Two cover plates meet edge to edge across the top of a robot's hull, with no frame beneath the joint. A support is needed there. It stays with the rear plate; the front one is a hatch that opens often.

- Datum: the joint line and the hull's midline.
- Hull walls: inner faces at ±238 mm. The part is lowered between them.
- Gasket on top: a band 30 mm wide, centred on the joint, to be backed over its full width.
- M5 screws come down at ±50 and ±150 mm, in two rows 8 mm either side of the joint. They reach 6.8 mm below the gasket.
- Below: an electric unit 11.8 mm under the gasket.
- Load: 300 N from equipment on the hatch.
- Damp air; one a year.

This is a straight bar with threads, so I saw it from 30 × 8 flat bar of stainless 304. The stock width backs the whole gasket band without milling.

The 8 mm depth takes the screws' 6.8 mm of reach and leaves 3.8 mm above the electric unit. The eight M5 holes are tapped right through, which is simpler than blind holes; the screws end inside the bar. Water could follow these threads past the gasket to the electric unit, so the screws are set in threadlocker, which seals them; the hatch's four need it afresh at each closing.

Suppose the bar alone carried 300 N at mid-span between the walls. At the holes 50 mm from the middle it would see 150 N × 188 mm = 28 N m. With two holes out of its width, 213 mm³ remain, which gives about 130 N/mm². The cover plate above shares this load.

The length is 475.4, so there is 0.3 mm at each end to lower it in.

CAD program (CadQuery, mm):

```python
"""Ledge."""

import cadquery as cq


def grid(xs, ys):
    return [(x, y) for x in xs for y in ys]


BEDDED = 1.2
FRAME_HALF = 248
WALL_T = 10
INSIDE_HALF = FRAME_HALF - WALL_T
RIM_Z = 292
SEAT_Z = RIM_Z - BEDDED
HATCH_Y = -250
LEDGE, LEDGE_BOLTS = (30, 8), grid((-150, -50, 50, 150), (-258, -242))


def cross_bar(start, section, face, bolts, half=INSIDE_HALF):
    """A flat bar between the side walls, under a cover plate's gasket."""
    return (
        cq.Workplane("XY", origin=(0, start, face - section[1]))
        .box(2 * half, section[0], section[1], centered=(True, False, False))
        .faces(">Z")
        .workplane(origin=(0, 0, 0))
        .pushPoints(bolts)
        .hole(5)
    )


def make_ledge():
    """It is screwed under the rear plate's edge, through the gasket, and carries the hatch.

    The joint line lies at y = -250 and the bar's top at z = 290.8; x = 0 is the hull's midline, and y points forward.
    """
    return cross_bar(HATCH_Y - LEDGE[0] / 2, LEDGE, SEAT_Z, LEDGE_BOLTS, INSIDE_HALF - 0.3)


result = make_ledge()
```
